This beam carries one side of a router's moving gantry and stands on three welded legs, each 90 mm square, at its middle and 1,350 mm to either side. It fills the 2,980 mm between two end plates. From its mid-length and top centreline: a linear guide runs along the top on a 40 x 6 mm steel pad, welded to the beam, and 4 mm of levelling resin, with 49 M5 fixings 60 mm apart; a gear rack hangs on the outboard face with 14 M5 fixings 200 mm apart, 22 mm below the top, and needs a flat face from 14 mm below the top downward; two limit targets, 20 mm wide, sit 40 mm outboard on top, with M5 fixings at -1,080, -1,050, +1,420 and +1,450 mm. The gantry puts 700 N on it, and sag between legs must stay under 0.15 mm. Workshop air with wood dust; 80 a year.

The beam needs flat faces on two sides, stiffness between legs and a surface that welds, so I take S235 rectangular hollow section, 120 x 80 x 5, sawn to 2,980 mm.

- Width: the limit targets reach 50 mm from the centreline. With 10 mm corner radii, a 120 mm tube is flat exactly that far.
- Side face: the corner radius ends 10 mm below the top, above the rack's seat at 14 mm.
- Stiffness: the second moment is 1.88 million mm⁴. Taken as hinged at the legs, sag is 700 x 1350³ / (48 x 210,000 x 1.88 million) = 0.09 mm.
- Threads: all fixings are M5 tapped straight through the 5 mm wall, one diameter of thread, so nothing has to be held inside a 3 m tube.

The holes are drilled and tapped after the legs and the pad are welded on, because welding pulls a long tube out of line and would take a finished row of holes with it. The guide's holes are tapped through pad and wall in one pass, so that the thread runs on from one into the other.

The model, in build123d:

```python
"""Side rail. The origin is at mid-length in the middle of the section, 40 below the top; x points outboard, y along the rail and z up."""

from build123d import *

UP = (0, 0, 1)
RIGHT = (1, 0, 0)
BOTH = (-1, 1)
HANGING = (Align.CENTER, Align.CENTER, Align.MAX)
PITCH = {3: 0.5, 4: 0.7, 5: 0.8, 6: 1, 8: 1.25, 10: 1.5, 16: 2}
TAP_DRILL = {3: 2.5, 4: 3.3, 5: 4.2, 6: 5, 8: 6.8, 10: 8.5, 16: 14}
SIDE_L = 3000
SIDE_TOP = 890
SIDE_W, SIDE_H, SIDE_WALL, TUBE_R = 120, 80, 5, 10
SIDE_Z = SIDE_TOP - SIDE_H / 2
LUG_T = 10
GUIDE_PITCH = 60
X_GUIDE_L = 2920
FLAG_L = 50
FLAG_SCREW = 15
X_SENSOR_X = 40
X_SENSOR_Y = 185
X_TRAVEL = 2450  # between the trips, each 15 before its buffer; the gantry stops in 8
X_FLAG_YS = [X_SENSOR_Y + s * (X_TRAVEL + FLAG_L) / 2 for s in BOTH]
RACK_HOLE = 10.5
X_RACK_Z = 857.5
X_RACK_HOLES = [200 * (k - 6.5) for k in range(14)]


def facing(point, way):
    return Location(Plane(origin=point, z_dir=way))


def drilled(d, deep, way, points):
    with Locations(*[facing(p, way) for p in points]):
        Cylinder(d / 2, deep, align=HANGING, mode=Mode.SUBTRACT)


def tapped(m, deep, way, points, blind=False):
    drilled(m, deep, way, points)
    if blind:
        drilled(TAP_DRILL[m], deep + 2 * PITCH[m], way, points)


def tube_section(plane, wide, high, wall, radius):
    with BuildSketch(plane) as section:
        RectangleRounded(wide, high, radius)
        RectangleRounded(wide - 2 * wall, high - 2 * wall, radius - wall, mode=Mode.SUBTRACT)
    return section.sketch


def guide_holes(length):
    count = (length - 20) // GUIDE_PITCH + 1
    return [GUIDE_PITCH * (k - (count - 1) / 2) for k in range(count)]


with BuildPart() as rail:
    extrude(tube_section(Plane.XZ, SIDE_W, SIDE_H, SIDE_WALL, TUBE_R), SIDE_L / 2 - LUG_T, both=True)
    tapped(5, SIDE_WALL, RIGHT, [(SIDE_W / 2, y, X_RACK_Z + RACK_HOLE - SIDE_Z) for y in X_RACK_HOLES])
    tapped(5, SIDE_WALL, UP, [(0, y, SIDE_H / 2) for y in guide_holes(X_GUIDE_L)])
    tapped(5, SIDE_WALL, UP, [(X_SENSOR_X, y + s * FLAG_SCREW, SIDE_H / 2) for y in X_FLAG_YS for s in BOTH])

result = rail.part
```
